This part turns the conveyor's head drum and carries the gear motor on one end. Measure from the drum's middle, positive toward the motor.

- Drum hubs: 20 mm bores, from 167 to 204 mm on both sides. The one on the motor's side has a keyway for a 6 × 6 × 28 key.
- Bearings: 20 mm bores, centred near 230 mm on both sides, held by set screws. Their caps end at 249.5 mm.
- Gearbox: a hollow shaft of 14 mm bore from 256 to 319 mm, for a 5 × 5 × 40 key, held on by an M5 screw and washer.

Peak torque is 7.6 N m, and the belt pulls the drum with up to 450 N. The gear motor weighs 2.6 kg, centred near 287 mm, and its torque arm pushes across the shaft with 68 N at 258 mm. Wet compost is about. Twenty a year.

Stainless 303 turns well and doesn't rust into the bearings. The long part is ground to 19.96 mm, so hubs and bearings slide on from the end. It runs from -250 mm to a shoulder at 256 mm, against which the gearbox sits.

The stub is 13.97 mm across and 62 mm long, 1 mm shorter than the gearbox's hollow shaft. So the washer clamps the gearbox and not the shaft's end. The M5 thread there is 12 mm deep.

The drum's keyway is centred at 185 mm, inside the keyed hub. The stub's is centred at 287 mm. With 3 mm cut away, I count the stub as 11 mm round: 16 × 7,600 / (π × 11³) = 29 MPa in torsion. At the drum's keyway, the belt bends the shaft with 225 N × 45 mm, or about 23 MPa on a 16.5 mm core. The motor's weight and its arm bend the stub at the shoulder by (25 × 31 + 68 × 2) / 131 mm³ = 7 MPa. All are low for this steel, so the bores set the diameters.

The model, in build123d:

```python
"""Drive shaft."""

from build123d import *

PITCH = {3: 0.5, 4: 0.7, 5: 0.8, 6: 1, 8: 1.25, 10: 1.5}
CORE = {3: 2.5, 4: 3.3, 5: 4.2, 6: 5, 8: 6.8, 10: 8.5}
DRUM_KEY_W = 6
DRUM_KEY_L = 28
DRUM_KEY_DEPTH = 3.5
DRUM_KEY_X = -185
SHAFT_D = 20
SHAFT_PLAY = 0.04
SHAFT_X = 250
STUB_D, STUB_PLAY, STUB_X, STUB_L, STUB_TAP = 14, 0.03, -256, 62, 12  # size 030 hollow-shaft gearbox
KEY_W, KEY_L, KEY_DEPTH = 5, 40, 3  # DIN 6885 A
BELOW = (Align.CENTER, Align.CENTER, Align.MAX)


def outline(points, plane=Plane.XZ):
    with BuildSketch(plane) as sketch:
        Polygon(*points, align=None)
    return sketch.sketch


def sink(d, depth):
    """A flat-bottomed hole below each current location."""
    Cylinder(d / 2, depth, align=BELOW, mode=Mode.SUBTRACT)


def drilled(d, depth):
    """A blind hole that ends in the drill's point."""
    with BuildPart(mode=Mode.PRIVATE) as drill:
        revolve(outline([(0, 0), (0, -depth - 0.3 * d), (d / 2, -depth), (d / 2, 0)]), Axis.Z)
    add(drill.part, mode=Mode.SUBTRACT)


def tapped(d, depth):
    """A blind thread, drilled three pitches deeper."""
    sink(d, depth)
    drilled(CORE[d], depth + 3 * PITCH[d])


r, stub, tip = (SHAFT_D - SHAFT_PLAY) / 2, (STUB_D - STUB_PLAY) / 2, STUB_L - STUB_X
with BuildPart() as part:
    revolve(outline([(0, -SHAFT_X), (r - 1, -SHAFT_X), (r, 1 - SHAFT_X), (r, -STUB_X - 1), (r - 1, -STUB_X), (stub, -STUB_X), (stub, tip - 1), (stub - 1, tip), (0, tip)]), Axis.Z)
    with BuildSketch(Plane.YZ.offset(SHAFT_D / 2 - DRUM_KEY_DEPTH)):
        with Locations((0, -DRUM_KEY_X)):
            SlotOverall(DRUM_KEY_L, DRUM_KEY_W, rotation=90)
    extrude(amount=DRUM_KEY_W, mode=Mode.SUBTRACT)
    with BuildSketch(Plane.YZ.offset(STUB_D / 2 - KEY_DEPTH)):
        with Locations((0, tip - STUB_L / 2)):
            SlotOverall(KEY_L, KEY_W, rotation=90)
    extrude(amount=KEY_W, mode=Mode.SUBTRACT)
    with Locations((0, 0, tip)):
        tapped(5, STUB_TAP)

result = part.part
```
